Each outer corner of a bellows fold is leather-covered and wears through if it is left bare. The crest to be protected is 3.45 mm thick with a fully rounded edge, and it turns through 90° at a 4 mm radius, measured where the edge's rounding begins. Shut, neighbouring crests lie 4.25 mm apart, centre to centre; below the crest the fold's walls swing apart as the bellows opens. An instrument has 64 such corners, which makes 19,200 a year.

At 19,200 a year a press tool pays, so the guard is stamped from 0.4 mm nickel silver. The metal is soft enough to draw and to pinch, and bright without plating.

Its section is a U that follows the crest round the bend, with 4 mm of straight leg on each side. The inside is 3.25 mm wide against a 3.45 mm crest, so it bites 0.1 mm into the leather on each face and stays on without glue.

The outside width is 3.25 + 0.8 = 4.05 mm. That leaves 0.2 mm between neighbours when the bellows is shut, and thicker sheet would soon use it up. The skirts reach only 2 mm below the rounding, so that they grip the crest and leave the walls free to open.

CAD program (CadQuery, mm):

```python
"""Corner guard."""

import math
import cadquery as cq

FOLD_PITCH = 4.25
PLEAT_W = 4
PLEAT_T = 1
SKIN = 0.3
GUARD_T, GUARD_R, GUARD_LEG, GUARD_SKIRT = 0.4, 4, 4, 2
CREST_R = (FOLD_PITCH - PLEAT_W) / 2 + PLEAT_T
PINCH = 0.1


def crest(plane, inside, thickness, leg):
    """A U, turned over a crest: its round begins at y = 0 of the plane."""
    outside = inside + thickness
    return (
        cq.Workplane(plane)
        .moveTo(-outside, -leg)
        .lineTo(-outside, 0)
        .threePointArc((0, outside), (outside, 0))
        .lineTo(outside, -leg)
        .lineTo(inside, -leg)
        .lineTo(inside, 0)
        .threePointArc((0, inside), (-inside, 0))
        .lineTo(-inside, -leg)
        .close()
    )


GUARD_INSIDE = CREST_R + 2 * SKIN - PINCH

reach = (GUARD_R + GUARD_LEG) / math.sqrt(2)
bend = GUARD_R / math.sqrt(2)
path = (
    cq.Workplane("XZ")
    .moveTo(-reach, -reach)
    .lineTo(-bend, -bend)
    .threePointArc((0, GUARD_R - 2 * bend), (bend, -bend))
    .lineTo(reach, -reach)
)

start = cq.Plane(origin=(-reach, 0, -reach), xDir=(0, 1, 0), normal=(1, 0, 1))
result = crest(start, GUARD_INSIDE, GUARD_T, GUARD_SKIRT).sweep(path)
```
